- Holds the drive unit that turns a camera head, on top of a mast.
- Datum: upper face of the mast's collar, on the pan axis; up is positive.
- Collar: 108 mm bore, 22 mm deep, with four radial M5 screws 13 mm below the datum.
- Drive unit, lowered in from above: body 84 mm across; flange 99.6 mm across, its underside at 61 mm, with four M4 screws on a 92 mm circle. Electronics 83 mm across hang below it.
- Shaft seal: 100 mm outside, 10 mm wide, running on an 80 mm land between 81 and 92 mm.
- The turning post begins at 93 mm and is 112 mm across.
- Load: 160 N m of tipping in a shock, 54 N m of torque.
- Rain outside; the air inside must be able to breathe.
- 25 a year.

Everything shares one axis, so this is a turned sleeve, made from thick aluminium 6061 tube.

From the top, a 100 mm bore takes the seal and the unit's flange. It ends on a ledge 12 mm thick with an 84.1 mm bore, which centres the unit's body and has the four M4 threads. Below it the bore opens to 98 mm round the electronics.

Outside, the body is 118 mm across and ends at 91 mm, 2 mm under the turning post. A shoulder rests on the collar, and a 107.9 mm spigot reaches 21 mm into it. The spigot's wall is 5 mm, one diameter of thread for the M5 screws. The 54 N m put only 250 N on each of them. The 160 N m of tipping are the harder load: if one screw alone held them, 113 mm from the shoulder's far edge, it would carry 1.4 kN. That presses on the spigot's wall with 57 MPa, about a fifth of the yield strength of 6061-T6.

An M5 hole in the side takes a membrane vent. Six radial M4 holes lie below it. They go right through the wall, so each is shut with an M4 x 8 button screw in threadlocker, and the spigot is bedded on sealant: both keep the rain out.

The part in build123d (millimetres):

```python
"""Pan housing. z = 0 lies 69 mm above the collar's upper face."""

import math
from build123d import *

X, Y, Z = Vector(1, 0, 0), Vector(0, 1, 0), Vector(0, 0, 1)
PITCH = {3: 0.5, 4: 0.7, 5: 0.8, 6: 1, 8: 1.25, 10: 1.5, 12: 1.75, 16: 2}  # ISO coarse threads
CORE = {3: 2.5, 4: 3.3, 5: 4.2, 6: 5, 8: 6.8, 10: 8.5, 12: 10.2, 16: 14}  # tap drills


def polar(circle, count, start=0):
    """Points on a bolt circle of that diameter."""
    return [(circle / 2 * math.cos(a), circle / 2 * math.sin(a)) for a in (math.radians(start + 360 * k / count) for k in range(count))]


MAST_TOP = 590
COLLAR_H = 22
COLLAR_BORE = 108
PAN_D = 118
PAN_TOP = 703
RADIAL = (45, 135, 225, 315)
MOUTH = 22
CARTRIDGE_D = 84
CARTRIDGE_FLANGE = 8
CARTRIDGE_BORE = 100
CARTRIDGE_BOLTS = polar(92, 4, 45)
PAN_SEAT = PAN_TOP - MOUTH


def outline(*corners):
    """A face with straight sides; a corner's third number rounds it."""
    points, ends = [Vector(*c[:2]) for c in corners], []
    for k, corner in enumerate(corners):
        here, r = points[k], corner[2] if len(corner) > 2 else 0
        back, on = (points[k - 1] - here).normalized(), (points[(k + 1) % len(points)] - here).normalized()
        half = math.radians(back.get_angle(on)) / 2
        ends.append((here + back * r / math.tan(half), here + (back + on).normalized() * r * (1 / math.sin(half) - 1), here + on * r / math.tan(half)) if r else (here,))
    edges = []
    for k, end in enumerate(ends):
        edges += [Edge.make_three_point_arc(*end)] if len(end) == 3 else []
        if (ends[(k + 1) % len(ends)][0] - end[-1]).length > 1e-6:
            edges.append(Edge.make_line(end[-1], ends[(k + 1) % len(ends)][0]))
    face = Face(Wire(edges))
    return face if face.normal_at().Z > 0 else -face


def profile(*corners):
    """Radius and height round a turned section, from corners given as diameter, height and chamfer."""
    points, out = [Vector(c[0] / 2, c[1]) for c in corners], []
    for k, corner in enumerate(corners):
        nears = (points[k - 1], points[(k + 1) % len(points)]) if len(corner) > 2 else ()
        out += [points[k] + (near - points[k]).normalized() * corner[2] for near in nears] or [points[k]]
    return [(p.X, p.Y) for p in out]


def spin(section, mode=Mode.ADD):
    revolve(Plane.XZ * outline(*section), Axis.Z, mode=mode)


def on(point, way, clock=None):
    """A place whose z points that way, and whose x points along clock."""
    way = Vector(way).normalized()
    return Location(Plane(Vector(point), x_dir=clock or (Y if abs(way.X) > 0.99 else (X - way * way.X)), z_dir=way))


def holes(points, way, d, depth, thread=0, sink=0):
    """Drills from the points that way. thread: a blind tapped hole, with its tap drill running on; sink: a 90 degree countersink."""
    mouth = [(sink / 2, -1), (sink / 2, 0), (d / 2, (sink - d) / 2)] if sink else [(d / 2, -0.5)]
    if thread:
        core, floor = CORE[d] / 2, depth + 3 * PITCH[d]
        foot = [(d / 2, depth), (core, depth), (core, floor), (0, floor + 0.6 * core)]
    else:
        foot = [(d / 2, depth), (0, depth)]
    tool = Solid.revolve(Plane.XZ * outline((0, mouth[0][1]), *mouth, *foot), 360, Axis.Z)
    add([on(point, way) * tool for point in points], mode=Mode.SUBTRACT)


def level(points, z):
    return [(u, v, z) for u, v in points]


def rays(d, z, angles=RADIAL):
    """Point and outward way of each radial screw on that diameter."""
    return [(Vector(d / 2, 0, z).rotate(Axis.Z, a), X.rotate(Axis.Z, a)) for a in angles]


PAN_FOOT = MAST_TOP + COLLAR_H - PAN_SEAT
COLLAR_SCREW_Z, SHOULDER = 9, -20


def cartridge_seat(stock=0):
    mouth, seat = CARTRIDGE_BORE - stock, SEAT_BORE - stock
    return [(mouth, MOUTH, 0.8 + stock / 2), (mouth, -CARTRIDGE_FLANGE), (seat, -CARTRIDGE_FLANGE, 0.5 + stock / 2), (seat, SHOULDER)]


SEAT_BORE = CARTRIDGE_D + 0.1
PAN_HOUSING = profile((98, PAN_FOOT - COLLAR_H + 1, 0.5), (COLLAR_BORE - 0.1, PAN_FOOT - COLLAR_H + 1, 0.8), (COLLAR_BORE - 0.1, PAN_FOOT), (PAN_D, PAN_FOOT, 0.5), (PAN_D, MOUTH, 4), *cartridge_seat(), (98, SHOULDER))
PAN_PLUGS, PAN_VENT = rays(PAN_D, PAN_FOOT + 10, range(0, 360, 60)), rays(PAN_D, PAN_FOOT + 33, [195])

with BuildPart() as housing:
    spin(PAN_HOUSING)
    holes(level(CARTRIDGE_BOLTS, -CARTRIDGE_FLANGE), -Z, 4, -SHOULDER - CARTRIDGE_FLANGE)
    for point, way in rays(COLLAR_BORE, PAN_FOOT - COLLAR_H + COLLAR_SCREW_Z):
        holes([point], -way, 5, 7)
    for screws, d in ((PAN_PLUGS, 4), (PAN_VENT, 5)):
        for point, way in screws:
            holes([point], -way, d, 11)

result = housing.part
```
